The plastic body of a robot needs a foot under its right rear corner, so that it can be screwed to the deck.

Datum: the screw's axis, at the deck's top face.
- An M5 screw comes up through the 4 mm deck and reaches 7 mm above it. The deck ends 10 mm behind the axis.
- The body is 3 mm ABS, and nothing may show outside. At the deck's height its inner face is about 30 mm behind the axis at 30 mm inboard, 24 mm on the axis, and 14 mm at 30 mm outboard. It leans forward by about 6 mm in 40 mm of height.
- Room: 47 mm ahead, up to a contactor, 67 mm above, up to a lamp, and about 33 mm outboard, up to a sonar's shank.
- Load: a sixth of a 10 kg body at 3 g, about 50 N either way.
- Damp, and warm in summer.
- 120 a year.

Nothing may show outside, so the block is bonded to the body's inner face. That face is curved and leans, and 120 a year don't pay for a mould; printing gives the matching surface for nothing. ASA bonds well to ABS and stands summer heat.

The block is 60 mm wide and 40 mm high, which gives about 2,400 mm² of bond. At 50 N that is 0.02 MPa of shear. The screw sits 24 mm ahead of the bond, and this lever adds 50 × 24 / (60 × 40² / 6), about 0.08 MPa of pull at the upper or lower edge. Both are small, so even a patchy joint holds. The back follows the body with 0.1 mm left for adhesive.

The underside is flat, to stand on the deck. The front is flat too, 10 mm ahead of the screw, and is the face it is printed on. A 6 mm hole, 11 mm deep, takes a melted-in M5 insert 8 mm long, because a thread in plastic would wear when the body is taken off. The block is printed solid.

The part in CadQuery (millimetres):

```python
"""Right tail block, drawn in its place on the robot: x is right, y forward and z up, from the ground in the robot's middle.
The brief's datum is at (155, -374, 334)."""

import math
import cadquery as cq

PAN_Y = 80
BODY = (
    (303, 419, 0, -449, 60, 60, 60, 6, 6, 10, 7, 0),
    (298, 414, 0, -435, 170, 180, 190, 6, 6, 10, 7, 0),
    (291, 409, 0, -419, 270, 300, 310, 6, 6, 10, 7, 0),
    (281, 406, 0, -404, 335, 390, 400, 6, 6, 10, 7, 0),
    (275, 405, 0, -397, 366, 430, 444, 6, 5.8, 10, 7, 0),
    (268, 400, 0, -388, 386, 449, 464, 6, 5.4, 10, 7, 0),
    (252, 378, 15, -345, 428, 477, 485, 5.6, 4.6, 8, 6, 0),
    (227, 322, 45, -258, 476, 510, 510, 5.2, 3.6, 4, 2, 0),
    (205, 272, PAN_Y, -176, 512, 533, 534, 4.4, 2.9, 0, 0, 0),
    (196, 251, PAN_Y, -148, 546, 554, 556, 4, 2.9, 0, 0, 0),
    (192, 244, PAN_Y, -140, 582, 582, 582, 4, 2.9, 0, 0, 0),
    (190, 240, PAN_Y, -136, 616, 616, 616, 4, 2.8, 0, 0, 0))
WALL = 3
BOND = 0.1
LIP_RISE = (130, 180)  # a row's last value, a rise in the middle, fades out between these half widths; it is 0 in every row here
INSERTS = {4: (5, 8), 5: (6, 8)}  # hole and length of the melted-in inserts
PLATE_T = 4
FRAME_TOP = 330
DECK_Z = FRAME_TOP + PLATE_T
TAIL_BLOCK, TAIL_BLOCK_W = (155, -374), 60  # x, y of the screw under each corner of the tail


def form_point(rows, s, turn):
    """The point of a form at row s (which may lie between rows) and at an angle round its section."""
    k = min(max(int(s), 0), len(rows) - 2)
    t = s - k
    ends = [[2 * a - b for a, b in zip(rows[i], rows[j])] for i, j in ((0, 1), (-1, -2))]
    weights = ((1 - t) ** 3, 3 * t**3 - 6 * t * t + 4, 1 + 3 * t + 3 * t * t - 3 * t**3, t**3)
    row = [sum(w * v for w, v in zip(weights, column)) / 6 for column in zip(*[ends[0], *rows, ends[1]][k:k + 4])]
    half, front, mid, rear, z_front, z_side, z_rear, n_front, n_rear, side_crown, end_crown, rise = row
    cos, sin = math.cos(turn), math.sin(turn)
    n, reach = (n_front, front - mid) if sin > 0 else (n_rear, mid - rear)
    radius = (abs(cos) ** n + abs(sin) ** n) ** (-1 / n)
    u, v = radius * cos, radius * sin
    x = half * u * (1 - side_crown / 100 * v * v)
    step = min(max((LIP_RISE[1] - abs(x)) / (LIP_RISE[1] - LIP_RISE[0]), 0), 1)
    z = z_side + (z_front - z_rear) / 2 * v + ((z_front + z_rear) / 2 - z_side) * v * v + rise * step * step * (3 - 2 * step)
    return cq.Vector(x, mid + reach * v * (1 - end_crown / 100 * u * u), z)


def form_normal(rows, s, turn):
    along = form_point(rows, s, turn + 0.01) - form_point(rows, s, turn - 0.01)
    return along.cross(form_point(rows, s + 0.01, turn) - form_point(rows, s - 0.01, turn)).normalized()


def form(rows, inset, points=48):
    """The solid of a form, lofted through three sections a row; inset moves its skin inward."""
    sections, last = [], 3 * (len(rows) - 1)
    for i in range(last + 1):
        turns = [2 * math.pi * k / points for k in range(points)]
        ring = [form_point(rows, i / 3, turn) - form_normal(rows, i / 3, turn) * inset for turn in turns]
        if i in (0, last):
            level = sum(p.z for p in ring) / points
            ring = [cq.Vector(p.x, p.y, level) for p in ring]
        edge = cq.Edge.makeSpline(ring, periodic=True, parameters=list(range(points + 1)))
        sections.append(cq.Wire.assembleEdges([edge]))
    return cq.Solid.makeLoft(sections)


def make_right_tail_block():
    """Bonded inside the tail; it stands on a wing of the deck."""
    x, y = TAIL_BLOCK
    blank = cq.Workplane("XY", origin=(x, -440, DECK_Z)).box(TAIL_BLOCK_W, y + 10 + 440, 40, centered=(True, False, False))
    hole = cq.Workplane("XY", origin=(x, y, DECK_Z)).circle(INSERTS[5][0] / 2).extrude(11)
    return cq.Workplane(obj=form(BODY, WALL + BOND)).intersect(blank).cut(hole)


result = make_right_tail_block()
```
